A machine's switchgear, about 4 kg, mounts on this part inside a column, below a gearbox that may drip, and all of it is screwed on from the front. Seen from the front, right and up from its centre, there is room from −125 to 144 mm across and from −223 to 225 mm in height; four supports with M6 threads stand at (−100, −190), (−100, 90), (100, −190) and (100, 200). A rail and a wire duct take M4 screws at ±85 across, at heights −135 and −52, an inverter at (50, −2) and (50, 182), a filter at (−50, −8) and (−50, 92), and a 100 × 90 mm circuit card, on 10 mm spacers and with plugs that reach 42 mm out from the sheet's face, takes M3 at (−56 ± 45, 150 ± 40); an M6 earth bolt sits at (60, −200), and 25 sets are built a year.

The sheet is 230 × 430 mm, which keeps it clear of its neighbours all round. Four millimetres is chosen for the threads: an M4 gets more than five turns in it, so rail, duct, inverter and filter screw straight in and no nut has to be reached behind. Galvanised steel needs no paint, which would insulate the earth bolt and the devices' feet.

The circuit card is what a drip would harm. A tongue of the same sheet, 111 mm wide, is bent forward over it as a roof and reaches 45 mm out, past the plugs. Its underside lies 16 mm above the card's edge. A 4 mm relief beside it lets that part of the edge bend without tearing the rest.

Laser cutting makes the outline and all holes in one go. Then come twelve threads and one bend.

The model, in CadQuery:

```python
"""Electrical panel."""

import cadquery as cq

PANEL_W = 230
PANEL_H = 430
PANEL_T = 4
POSTS_AT = [(-100, -190), (-100, 90), (100, -190), (100, 200)]
ROOF_W, ROOF_OUT, ROOF_RELIEF = 111, 45, 4  # it keeps drips off the card
RAIL_V = -135
RAIL_SCREWS = (-85, 85)
DUCT_V = -52
INVERTER_AT = (50, 90)
INVERTER_SCREWS = [(0, -92), (0, 92)]
FILTER_AT, FILTER_SCREWS = (-50, 42), [(0, -50), (0, 50)]
CARD_AT = (-56, 150)
CARD_HOLES = [(u, v) for u in (-45, 45) for v in (-40, 40)]
PANEL_EARTH_AT = (60, -200)
PANEL_M4 = [
    *[(u, v) for u in RAIL_SCREWS for v in (RAIL_V, DUCT_V)],
    *[(INVERTER_AT[0] + u, INVERTER_AT[1] + v) for u, v in INVERTER_SCREWS],
    *[(FILTER_AT[0] + u, FILTER_AT[1] + v) for u, v in FILTER_SCREWS],
]
PANEL_M3 = [(CARD_AT[0] + u, CARD_AT[1] + v) for u, v in CARD_HOLES]
CLEAR = {3: 3.4, 4: 4.5, 6: 6.6, 8: 9, 10: 11, 12: 13.5, 16: 17.5}

left, top = -PANEL_W / 2, PANEL_H / 2

panel = (
    cq.Workplane("XY")
    .rect(PANEL_W, PANEL_H)
    .extrude(-PANEL_T)
    .edges("|Z")
    .fillet(5)
    .moveTo(left, top - 2 * PANEL_T)
    .rect(ROOF_W + ROOF_RELIEF, 2 * PANEL_T, centered=False)
    .cutBlind(-PANEL_T)
    .pushPoints([*POSTS_AT, PANEL_EARTH_AT])
    .hole(CLEAR[6])
    .pushPoints(PANEL_M4)
    .hole(4)
    .pushPoints(PANEL_M3)
    .hole(3)
)

roof = (
    cq.Workplane("YZ", origin=(left, 0, 0))
    .moveTo(top - 3 * PANEL_T, -PANEL_T)
    .lineTo(top - 2 * PANEL_T, -PANEL_T)
    .tangentArcPoint((top, PANEL_T), relative=False)
    .lineTo(top, ROOF_OUT)
    .lineTo(top - PANEL_T, ROOF_OUT)
    .lineTo(top - PANEL_T, PANEL_T)
    .tangentArcPoint((top - 2 * PANEL_T, 0), relative=False)
    .lineTo(top - 3 * PANEL_T, 0)
    .close()
    .extrude(ROOF_W)
)

result = panel.union(roof)
```
